- Braces a bucket's hitch ear against sideways pushes, which come when the excavator slews with the teeth in the ground. No force is specified; the 12 mm ear should not have to bend alone over its full height.
- Datum: nose of the bucket's base edge, at its underside, mid-width; x across, y back, z up.
- Ear: outer face at x = 79.5. The arm pin's centre is at (y, z) = (294, 428), in a 43 mm boss that stands out from this face and is welded round with a 6 mm fillet.
- Cheek: upright plate, inner face at x = 225, top edge near z = 376 at this place.
- Beam cover between them: rises 12° rearward, from z = 347 at y = 262 to a bend that starts at y = 312.
- Quantity: one for each ear, 3,000 a year.

Without a brace, a side push at the arm pin bends the ear over the 74 mm between pin and cover. The gusset supports it up to z = 399, which cuts that lever to 29 mm. Higher is not useful: the boss's lower side is at z = 406.5, and the 7.5 mm between them is needed for the boss's weld.

The plate is 8 mm S355, laser cut and flat, so one blank serves both sides. It stands at y = 292 to 300, almost under the pin. It is 44 mm high at the ear, where the bending is, and falls to 16 mm at the cheek, 5 mm below the cheek's top edge.

Its length is 145.2 mm in a space of 145.5 mm, so it drops in and the welds fill the ends. The bottom edge is cut square. On the 12° slope its rear corner touches, and a gap of 1.7 mm opens at the front for the weld.

The part in CadQuery (millimetres):

```python
"""Gusset, drawn lying flat: the origin is its lower corner at the ear, x runs to the cheek, y is up in the bucket and z goes through the plate.
From the brief's datum, that corner is at x = 79.65, z = 354.7."""

from math import cos, radians, sin, tan
import cadquery as cq

WIDTH = 470  # over the cheeks
LEAN = 29  # degrees from upright
KNEE_Z = 278  # where the leaning outer face meets the cheek's
SHEET_T = 6  # shell, side plates and wear plates
CUTTER_T = 10
CUTTER_BEND_R = 30
NOTCH_Y = 333  # where cutter, side plate and roof meet
ROOF_Y, ROOF_SLOPE = 260, 33
COVER_T = 6  # thickness
COVER_SLOPES = (12, -40, -63)  # front, middle and rear leg
FIT_GAP = 0.15  # at each end of the covers and gussets, filled by their welds
EAR_GAP, EAR_T = 135, 12
GUSSET_Y, GUSSET_T, GUSSET_EAR_Z, GUSSET_CHEEK_Z = 292, 8, 399, 371
CHEEK_X = WIDTH / 2 - CUTTER_T
EAR_X = EAR_GAP / 2 + EAR_T  # outer face of an ear
OUTER_SPAN = CHEEK_X - EAR_X - 2 * FIT_GAP
KNEE_HALF = (CUTTER_BEND_R + CUTTER_T) * tan(radians(LEAN / 2))
NOTCH_Z = KNEE_Z + KNEE_HALF


def toward(angle, length=1):
    return cq.Vector(cos(radians(angle)), sin(radians(angle))) * length


def under_roof(y):
    """Height of the roof's underside."""
    return NOTCH_Z - (y - NOTCH_Y) * tan(radians(ROOF_SLOPE))


ROOF_FRONT, ROOF_NORMAL = cq.Vector(ROOF_Y, under_roof(ROOF_Y)), toward(90 - ROOF_SLOPE)
ROOF_CORNER = ROOF_FRONT + ROOF_NORMAL * SHEET_T
COVER_FRONT = ROOF_CORNER + toward(COVER_SLOPES[0] + 90, COVER_T)
GUSSET_Z = COVER_FRONT.y + (GUSSET_Y + GUSSET_T - COVER_FRONT.x) * tan(radians(COVER_SLOPES[0]))

gusset = (
    cq.Workplane("XY")
    .polyline([(0, 0), (OUTER_SPAN, 0), (OUTER_SPAN, GUSSET_CHEEK_Z - GUSSET_Z), (0, GUSSET_EAR_Z - GUSSET_Z)])
    .close()
    .extrude(GUSSET_T)
)

result = gusset
```
